This plate joins a wooden table top to a lifting column. Datum: the column's axis and the plate's underside.

**Below:** a 113 mm square tube with M5 threads on a 104 mm square, and a bearing housing 76 mm across. The housing's 28 mm spigot rises 2.8 mm through the plate. It has six M4 threads on a 56 mm circle: those at 90°, 210° and 330° hold it to the plate; those at 30°, 150° and 270° take screws that come down through a cup.

**Above:** the cup, 113.5 mm across, and around it the table top, held by 5 mm wood screws driven from below. Both must lie flat.

The table top brings 3,000 N down, which leaves through the housing, or 500 N at 300 mm off the axis. Stay within 270 mm square. We build 3,000 a year for dry rooms.

A flat part with many holes suits laser cutting: S355 sheet, countersunk from both sides and powder coated. At 3 mm thick, the plate's top face lies 0.2 mm above the spigot, so the cup sits on the plate.

The plate is 245 mm square, with eight 5.5 mm holes 107.5 mm out from the centre lines, at the corners and mid-sides. That leaves 51 mm between the tube and the nearest hole's centre for a screwdriver. These holes are countersunk from below, where the wood screws enter. The M5 holes and three M4 holes are countersunk from above, so their heads end flush under table and cup. The cup's three screws only pass through, in plain 4.5 mm holes. The centre hole is 28.4 mm, 0.4 mm over the spigot.

With the table top spreading the load, I estimate 190 MPa at 3,000 N, about half of yield. That is still to be tested, and the rating does not hold for a bare plate.

The part in OpenSCAD (millimetres):

```openscad
// Top plate.

$fn = 96;

CLEARANCE_4 = 4.5;
CLEARANCE_5 = 5.8;
SINK_4 = 8.4;
SINK_5 = 10;
PLATE = 245;
PLATE_T = 3;
PLATE_CORNER = 3;
MOUNT_PITCH = 107.5; // eight holes for 5 mm wood screws
MOUNT_HOLE = 5.5;
MOUNT_SINK = 9.6;
OUTER_PORTS = 104;
HOUSING_SPIGOT = 28;
HOUSING_PLAY = 0.4;
HOUSING_PCD = 56;
MOUNT_HOLES = [for (i = [-1:1], j = [-1:1]) if (i != 0 || j != 0) [i * MOUNT_PITCH, j * MOUNT_PITCH]];
eps = 0.01;

function square_spots(side) =
    [for (p = [[1, 1], [-1, 1], [-1, -1], [1, -1]]) p * side / 2];

function circle_spots(pcd, count, start = 0) =
    [for (k = [0:count - 1]) let (t = start + 360 * k / count) pcd / 2 * [cos(t), sin(t)]];

HOUSING_SCREWS = circle_spots(HOUSING_PCD, 3, 90);
CUP_SCREWS = circle_spots(HOUSING_PCD, 3, 30);

module from_above(spots, z) {
    for (p = spots) translate([p[0], p[1], z]) children();
}

module from_below(spots, z = 0) {
    for (p = spots) translate([p[0], p[1], z]) rotate([180, 0, 0]) children();
}

module plate_outline() {
    offset(r = PLATE_CORNER) square(PLATE - 2 * PLATE_CORNER, center = true);
}

module hole(d) {
    translate([0, 0, -eps]) cylinder(h = PLATE_T + 2 * eps, d = d);
}

// 90 degree countersink, open at z = 0 and running down through the plate
module countersunk_hole(d, sink) {
    depth = (sink - d) / 2;
    translate([0, 0, -PLATE_T - eps]) cylinder(h = PLATE_T + eps, d = d);
    translate([0, 0, -depth]) cylinder(h = depth + eps, r1 = d / 2, r2 = sink / 2 + eps);
}

difference() {
    linear_extrude(PLATE_T) plate_outline();
    from_below(MOUNT_HOLES) // countersunk for screws into the table top
        countersunk_hole(MOUNT_HOLE, MOUNT_SINK);
    from_above(square_spots(OUTER_PORTS), PLATE_T)
        countersunk_hole(CLEARANCE_5, SINK_5);
    hole(HOUSING_SPIGOT + HOUSING_PLAY); // the holes under the cup
    from_above(HOUSING_SCREWS, PLATE_T)
        countersunk_hole(CLEARANCE_4, SINK_4);
    from_above(CUP_SCREWS, 0)
        hole(CLEARANCE_4);
}
```
